A delivery robot has an orange signal lamp at each front corner. This part fills the opening in the skirt, holds the light bar and carries the circuit board behind it.

Datum: the skirt's upright axis, looking square at the lamp. The skirt is 3 mm thick with an outside radius of 260 mm. Its opening is a trapezium 28 mm high, 126 mm wide below and 150 mm above, with 3.5 mm corners. The light bar is 104 × 8 mm with round ends. It lies level at mid height, ends flush with the skirt, and its flat back is 244 mm from the axis.

The board is 128 × 24 mm and 1.6 mm thick, with its face at 238 mm. Its LEDs shine into the bar, and two 2.9 × 9.5 mm tapping screws hold it, 59 mm either side of the middle. Expect wiping and knocks from feet. 240 a year.

A curved front, a flat back and a stepped slot between them would take a lot of milling, and 240 a year don't repay a mould, so I print it in nylon powder. PA12 is tough enough for kicks and takes tapping screws.

The body fills the opening with 0.4 mm of gap all round and ends flush at radius 260. Behind the skirt a flange reaches 3.5 mm beyond the opening. It gives about 1,200 mm² of glue, which alone holds the lens against a kick.

The bar drops in from the front, into a slot with 0.3 mm of play, and rests on a ledge 2 mm thick. Glue all round it keeps the bar in and the wet of wiping out. Through the ledge runs a 101 × 5 mm slot for the light. Behind it a well of 108 × 21 mm, 4 mm deep, gives the LEDs room. The screw holes are 2.3 mm wide and 10 mm deep; the screws reach 7.9 mm in.

The part in build123d (millimetres):

```python
"""Corner lens. Dark, opaque body with a flange behind the skirt and a well in front of the lamp board.

The z axis is the skirt's axis; the lamp faces -y, with its mid height at z = 161.
"""

from build123d import *

R = 260  # outside radius of the skirt
WALL = 3
BOND = 0.1
INNER = R - WALL
BODY_Z0 = 194
LAMP_Z = 161
LAMP_H = 28
LAMP_TOP = 150
LAMP_BOTTOM = 126
BAR_W, BAR_H = 104, 8
BAR_SEAT = 6  # the light bar lies on a ledge, so far from the lamp board
PILOT_D = 2.3
LAMP_BOARD_H = 24
LAMP_BOARD_Y = -238
LAMP_SCREW_X = 59
SIDES = (1, -1)


def slot(width, height, z):
    with BuildSketch(mode=Mode.PRIVATE) as outline:
        with Locations((0, z)):
            SlotOverall(width, height)
    return outline.sketch


def hoop_of(outer, inner, z0, z1, half_angle=90):
    """Part of a ring about the skirt's axis, centred on the front."""
    with BuildPart(mode=Mode.PRIVATE) as ring:
        with BuildSketch(Plane.XZ.rotated((0, 0, -90 - half_angle))):
            Polygon((inner, z0), (outer, z0), (outer, z1), (inner, z1), align=None)
        revolve(axis=Axis.Z, revolution_arc=2 * half_angle)
    return ring.part


def both(points):
    return [(side * x, *rest) for x, *rest in points for side in SIDES]


def lamp_outline(grow=0):
    with BuildSketch(mode=Mode.PRIVATE) as outline:
        with Locations((0, LAMP_Z)):
            Polygon((-LAMP_BOTTOM / 2, -LAMP_H / 2), (LAMP_BOTTOM / 2, -LAMP_H / 2), (LAMP_TOP / 2, LAMP_H / 2), (-LAMP_TOP / 2, LAMP_H / 2),
                    align=None)
        fillet(outline.vertices(), 3.5)
        if grow:
            offset(amount=grow)
    return outline.sketch


back = Plane.XZ.offset(-LAMP_BOARD_Y)
with BuildPart() as lens:
    extrude(back * lamp_outline(3.5), 30)
    add(hoop_of(INNER - BOND, R / 2, 0, BODY_Z0), mode=Mode.INTERSECT)
    extrude(back * lamp_outline(-0.4), 30)
    add(hoop_of(R, R / 2, 0, BODY_Z0), mode=Mode.INTERSECT)
    extrude(back.offset(BAR_SEAT) * slot(BAR_W + 0.6, BAR_H + 0.6, LAMP_Z), 30, mode=Mode.SUBTRACT)
    extrude(back * slot(BAR_W - 3, BAR_H - 3, LAMP_Z), 30, mode=Mode.SUBTRACT)
    with BuildSketch(back):
        with Locations((0, LAMP_Z)):
            RectangleRounded(BAR_W + 4, LAMP_BOARD_H - 3, 2)
    extrude(amount=BAR_SEAT - 2, mode=Mode.SUBTRACT)
    with BuildSketch(back):
        with Locations(*both([(LAMP_SCREW_X, LAMP_Z)])):
            Circle(PILOT_D / 2)
    extrude(amount=10, mode=Mode.SUBTRACT)

result = lens.part
```
